- Catches drips under the high-pressure joints of a sample injector, wets a leak sensor, and passes any excess to a drain.
- Datum: x from the instrument's rear edge, y from its mid-plane, z from the steel plate that carries the pan.
- Drips fall at x 335 to 337, y 70; at x 358 to 364, y 118 to 138; and at x 375, y 60.
- A guide block stands on the plate at x 348 to 408, y 88 to 112.
- A needle seat, x 375 to 393, y 45 to 75, has its underside at z 2. Its M3 screws pass into the plate at x 386, y 50 and 70. A needle presses it down with up to 46 N.
- An M3 thread in the plate at x 372, y 141 is free for the pan.
- Drain cup: open from x 406.6 to 413 at y 47, with its rim at z -3.2.
- Sensor: 5 mm across, 9 mm long, upright.
- Above x 299 to 358, parts hang down to z 11.
- Liquids: water, methanol, acetonitrile. 2,000 a year.

Polypropylene stands up to all three liquids, and moulding gives the odd outline at no extra cost. The pan is C-shaped and passes round the guide block with at least 2 mm to spare. Its rim is 8 mm high, 3 mm below the parts that hang over it.

The floor is 2 mm thick, as the needle seat's height demands. The seat stands on it and covers the two screw holes, but steel on bare plastic would not seal them: they lie 2.5 mm below the weir, and solvent would creep through the joint and down the screws. Each hole therefore has a recess in the floor, 6 mm across and 0.75 mm deep, for an EPDM O-ring 3.5 x 1 mm that the seat squeezes by 0.25 mm. Beyond the screws' clamping, the needle adds only 46 N / (18 x 30 mm - 2 x 28 mm²) = 0.095 MPa.

At y 47 a weir 4.5 mm high leads onto a lip that ends at x 408.5, over the cup. Up to the weir the pan holds about 11 mL. The fixing boss rises to 6 mm, so methanol and acetonitrile leave over the weir before they reach the screw hole. Water would not: it stands 4.1 mm deep on polypropylene before it spreads (see below), so on a bare weir it would have to rise to 4.5 + 4.1 = 8.6 mm, above boss and rim, to run off along the lip. The weir is therefore lined with glass-fibre felt, 0.5 mm thick and 2.5 mm wide, tacked down with a hot iron from the pan's inner wall to the end of the lip. Felt that ended there would still hold the water back: a drop as wide as the felt needs 2 x 0.072 N/m / 1.25 mm = 115 Pa, or 11.7 mm of water, to break out. So the felt hangs on down into the cup to z -7, 1.3 mm above the cup's floor, and is tucked in once the pan is in place. Water then leaves at about 5 mm, 12 mm above the felt's end. The lining must not hang down into the pan, or it would drain a small leak past the sensor.

A slotted post with a 4.9 mm bore grips the 5 mm sensor between two jaws. The slot goes down to the floor, so methanol and acetonitrile, which spread thinly, reach it. Water alone may not: on polypropylene, at a contact angle near 100°, it stands 2 x 2.7 mm x sin 50° = 4.1 mm deep before it spreads. Up to 9 mL could lie round the needle seat, or run off over the weir's felt, while the sensor beyond the guide block stayed dry. The pan therefore has a wick: glass-fibre felt 0.5 mm thick, tacked to the floor under all the drips but cut out round the needle seat, with a tongue 2.5 mm wide that lies in the post's slot and touches the sensor. Even over the whole free floor it would soak up only 4,500 mm² x 0.5 mm = 2.3 mL, so water reaches the sensor well before the weir. The walls have 3° of draft.

The model, in FreeCAD, shows the pan without its O-rings and felt:

```python
"""Sampler leak pan."""

import FreeCAD as App
import Part
from FreeCAD import Vector
from math import atan2, cos, radians, tan

DRAFT = 1
CLEAR = 3.4
PAN_X, PAN_HEIGHT, PAN_FLOOR, PAN_BOSS = (345.5, 403), 8, 2, 6  # PAN_X[0] serves only a pan with a sloping floor
WEIR_Y = 47
WEIR = 4.5
LIP_END = 408.5
NEEDLE = (386, 60)
SEAT_SCREWS = [(NEEDLE[0], NEEDLE[1] + y) for y in (-10, 10)]
SEAT_RECESS = (6, 0.75)  # width and depth, for an O-ring 3.5 x 1
SAMPLER_PAN = [(331, 42, 4), (PAN_X[1], 42, 2), (PAN_X[1], 85.5, 4), (346, 85.5, 2), (346, 114.5, 2), (PAN_X[1], 114.5, 4), (PAN_X[1], 150, 4), (331, 150, 4)]  # round the guide block, under the needle seat and the other places where drips fall
SAMPLER_PAN_SCREWS, SAMPLER_LEAK_SENSOR = [(372, 141)], (382, 128)


def about(centre, size):
    return (centre - size / 2, centre + size / 2)


def rectangle(u, v, r=0):
    return [(u[0], v[0], r), (u[1], v[0], r), (u[1], v[1], r), (u[0], v[1], r)]


def outline(corners, level=0, inset=0):
    """A closed wire through anticlockwise corners (x, y, radius), drawn inset further in."""
    points = [Vector(x, y, level) for x, y, r in corners]
    runs = []
    for k, corner in enumerate(corners):
        a = (points[k] - points[k - 1]).normalize()
        b = (points[(k + 1) % len(points)] - points[k]).normalize()
        turn = atan2(a.cross(b).z, a.dot(b))
        tip = points[k] + Vector(-a.y - b.y, a.x + b.x, 0) * (inset / (1 + a.dot(b)))
        r = corner[2]
        if r:
            r = max(r - inset * (1 if turn > 0 else -1), 0.2)
            reach = r * tan(abs(turn) / 2)
            middle = tip + (b - a).normalize() * (r / cos(turn / 2) - r)
            runs.append([tip - a * reach, middle, tip + b * reach])
        else:
            runs.append([tip])
    edges = []
    for run, after in zip(runs, runs[1:] + runs[:1]):
        if len(run) == 3:
            edges.append(Part.Arc(*run).toShape())
        edges.append(Part.LineSegment(run[-1], after[0]).toShape())
    return Part.Wire(edges)


def prism(corners, span, draft, inset=0):
    """A solid on an outline from span[0] to span[1], narrowing by the draft."""
    narrowing = abs(span[1] - span[0]) * tan(radians(draft))
    return Part.makeLoft([outline(corners, span[0], inset), outline(corners, span[1], inset + narrowing)], True, True)


def posts(at, d, span, draft=0):
    """A pattern of round posts or holes, d across where they start."""
    height, way = abs(span[1] - span[0]), Vector(0, 0, span[1] - span[0])
    places = [Vector(x, y, span[0]) for x, y in at]
    if draft:
        return [Part.makeCone(d / 2, d / 2 - height * tan(radians(draft)), height, p, way) for p in places]
    return [Part.makeCylinder(d / 2, height, p, way) for p in places]


def notch(width, mouth, floor):
    """A notch in a rim, wider at its mouth."""
    half = width / 2 + abs(mouth - floor) * tan(radians(3))
    return [(-half, mouth), (-width / 2, floor), (width / 2, floor), (half, mouth)]


pan = prism(SAMPLER_PAN, (PAN_HEIGHT, 0), 3)
lip = prism(rectangle((PAN_X[1] - 1, LIP_END), about(WEIR_Y, 6)), (PAN_HEIGHT, WEIR - 1.5), 3)
pan = pan.fuse(lip).removeSplitter()
pan = pan.cut(prism(SAMPLER_PAN, (PAN_HEIGHT, PAN_FLOOR), 3, inset=1.8))

pan = pan.fuse(posts(SAMPLER_PAN_SCREWS, 7, (PAN_FLOOR, PAN_BOSS), DRAFT)).removeSplitter()  # higher than the weir
pan = pan.cut(posts(SAMPLER_PAN_SCREWS, CLEAR, (PAN_BOSS, 0), 0.6))

sensor = SAMPLER_LEAK_SENSOR
pan = pan.fuse(posts([sensor], 8, (PAN_FLOOR, PAN_HEIGHT), DRAFT)).removeSplitter()
pan = pan.cut(posts([sensor], 4.9, (PAN_HEIGHT, PAN_FLOOR)))
pan = pan.cut(prism(rectangle(about(sensor[0], 10), about(sensor[1], 3)), (PAN_HEIGHT, PAN_FLOOR), DRAFT))  # lets the liquid reach the sensor, and leaves two jaws that grip it

profile = [Vector(PAN_X[1] - 3, WEIR_Y + y, z) for y, z in notch(2.8, PAN_HEIGHT, WEIR)]
weir = Part.Face(Part.makePolygon(profile + profile[:1])).extrude(Vector(LIP_END + 1 - (PAN_X[1] - 3), 0, 0))
pan = pan.cut(weir)

pan = pan.cut(posts(SEAT_SCREWS, CLEAR, (0, PAN_FLOOR)))
pan = pan.cut(posts(SEAT_SCREWS, SEAT_RECESS[0], (PAN_FLOOR, PAN_FLOOR - SEAT_RECESS[1])))  # the needle seat squeezes an O-ring in each

result = pan.removeSplitter()
Part.show(result)
```
